This is the body of an ink jet print head, of which 200 a year are made with no money for a casting tool; the datum is where the arm's axis meets its rear face (x ahead, y left, z up). Behind it, a clamp face 38 mm wide, reaching down to z = -34, holds it by two M6 screws at y = ±10, z = -24; inside, a reservoir of 58 x 56 x 40 mm sits at x = 62 on M4 screws at 48 x 46 mm and is fitted from above, under a screwed cover. On the front at x = 128, about z = -5, go a print engine (22 mm passage, M3 screws at ±(16, 8), 3 mm dowels at ±(16, -5)) and a nose on M4 screws 59 mm apart; a tray hangs from M4 screws at x = 108, y = ±25, M12 and M8 air fittings enter the right side at x = 70 and 97, z = -26, and a case may push sideways with 50 N at x = 184.

With no casting tool, I mill the housing from a block of 6061, hollowed from the open top so that the reservoir drops straight in, and powder coat it.

It is 128 mm long, 100 mm wide and 75 mm high. Each wall follows its threads: 5 mm at the sides for the air fittings, 6 mm in the floor and 8 mm at the front. The rear is 19 mm, because the M6 holes are drilled 15 mm deep and must not break into the room. The 50 N push makes 9.2 N m there, about 290 N on the harder-worked screw.

The room's 12 mm corners suit a stout cutter, and leave metal at the front corners for two of the cover's M3 screws. The tail tapers to a rear face with a flat 41 mm wide, enough for the clamp. An 18 mm bevel under the tail starts 1 mm below the clamp's face.

CAD program (FreeCAD, mm):

```python
"""Head housing."""

import math
import FreeCAD as App
import Part
from FreeCAD import Vector

TAP_DRILL = {3: 2.5, 4: 3.3, 5: 4.2, 6: 5, 8: 6.8}
BLIND = {3: (7, 9), 6: (12, 15)}  # depths of thread and drill
ROLL_MOUNT = -24
ROLL_MOUNT_PITCH = 20
HEAD_L, HEAD_W, HEAD_TOP, HEAD_BOTTOM, HEAD_R, HEAD_TAIL, HEAD_CHIN = 128, 100, 22, -53, 4, 28, 18
HEAD_WALL, HEAD_REAR, HEAD_FRONT, HEAD_FLOOR, ROOM_R = 5, 19, 8, -47, 12
COVER_SCREWS = [(x, side * y) for x, y in ((10, 20), (122, 44)) for side in (-1, 1)]
PRIMER_AT = (70, -HEAD_W / 2, -26)
BREATHER_AT = (97, -HEAD_W / 2, -26)
NOZZLE_Z = -5
NOSE_SCREW_PITCH = 59
ENGINE_PASSAGE = 22
ENGINE_SCREWS = ((16, 8), (-16, -8))
ENGINE_PINS = ((-16, 5), (16, -5))
TANK_X = 62
TANK_PITCH = (48, 46)
TRAY_SCREW_X = 108
TRAY_SCREW_PITCH = 50
X, Y, Z = Vector(1, 0, 0), Vector(0, 1, 0), Vector(0, 0, 1)


def grid(pitch, counts=(2, 2), centre=(0, 0)):
    """The points of an even pattern about a centre."""
    return [(centre[0] + (i - (counts[0] - 1) / 2) * pitch[0], centre[1] + (j - (counts[1] - 1) / 2) * pitch[1]) for i in range(counts[0]) for j in range(counts[1])]


def pair_x(pitch, centre=(0, 0)):
    return grid((pitch, 0), (2, 1), centre)


def pair_y(pitch, centre=(0, 0)):
    return grid((0, pitch), (1, 2), centre)


TANK_SCREWS = grid(TANK_PITCH, centre=(TANK_X, 0))
TRAY_SCREWS = pair_y(TRAY_SCREW_PITCH, (TRAY_SCREW_X, 0))
HEAD_MOUNTS = pair_x(ROLL_MOUNT_PITCH, (0, ROLL_MOUNT))


def rod(at, way, d, length):
    return Part.makeCylinder(d / 2, length, Vector(*at), way)


def holes(d, z0, z1, points):
    return [rod((x, y, z0), Z, d, z1 - z0) for x, y in points]


def tap_blind(points, way, d):
    return [rod(at, way, size, depth) for at in points for size, depth in zip((d, TAP_DRILL[d]), BLIND[d])]


def prism(points, way):
    return Part.Face(Part.makePolygon(points + points[:1])).extrude(way)


def head_block(rear, front, inset, radius, z0, z1):
    """The head seen from above, with its tapered tail, raised from z0 to z1."""
    half = HEAD_W / 2 - inset
    shoulder = HEAD_TAIL + inset * (math.sqrt(2) - 1)
    tail = half - shoulder + rear
    plan = [(rear, -tail), (shoulder, -half), (front, -half), (front, half), (shoulder, half), (rear, tail)]
    block = prism([Vector(x, y, z0) for x, y in plan], Z * (z1 - z0))
    return block.makeFillet(radius, [e for e in block.Edges if e.BoundBox.ZLength > 1])


outside = head_block(0, HEAD_L, 0, HEAD_R, HEAD_BOTTOM, HEAD_TOP)
room = head_block(HEAD_REAR, HEAD_L - HEAD_FRONT, HEAD_WALL, ROOM_R, HEAD_FLOOR, HEAD_TOP)
chin = prism(
    [Vector(x, -HEAD_W, z) for x, z in ((0, HEAD_BOTTOM), (HEAD_CHIN, HEAD_BOTTOM), (0, HEAD_BOTTOM + HEAD_CHIN))],
    Y * (2 * HEAD_W),
)

cuts = [room, chin]
cuts += tap_blind([(x, y, HEAD_TOP) for x, y in COVER_SCREWS], -Z, 3)
cuts += holes(4, HEAD_BOTTOM, HEAD_FLOOR, TANK_SCREWS + TRAY_SCREWS)
cuts += tap_blind([(0, y, z) for y, z in HEAD_MOUNTS], X, 6)
for d, points in ((ENGINE_PASSAGE, [(0, 0)]), (3, ENGINE_SCREWS + ENGINE_PINS), (4, pair_x(NOSE_SCREW_PITCH))):
    for y, z in points:
        cuts.append(rod((HEAD_L, y, NOZZLE_Z + z), -X, d, HEAD_FRONT))
cuts.append(rod(PRIMER_AT, Y, 12, HEAD_WALL))
cuts.append(rod(BREATHER_AT, Y, 8, HEAD_WALL))

head = outside
for tool in cuts:
    head = head.cut(tool)

result = head.removeSplitter()
Part.show(result)
```
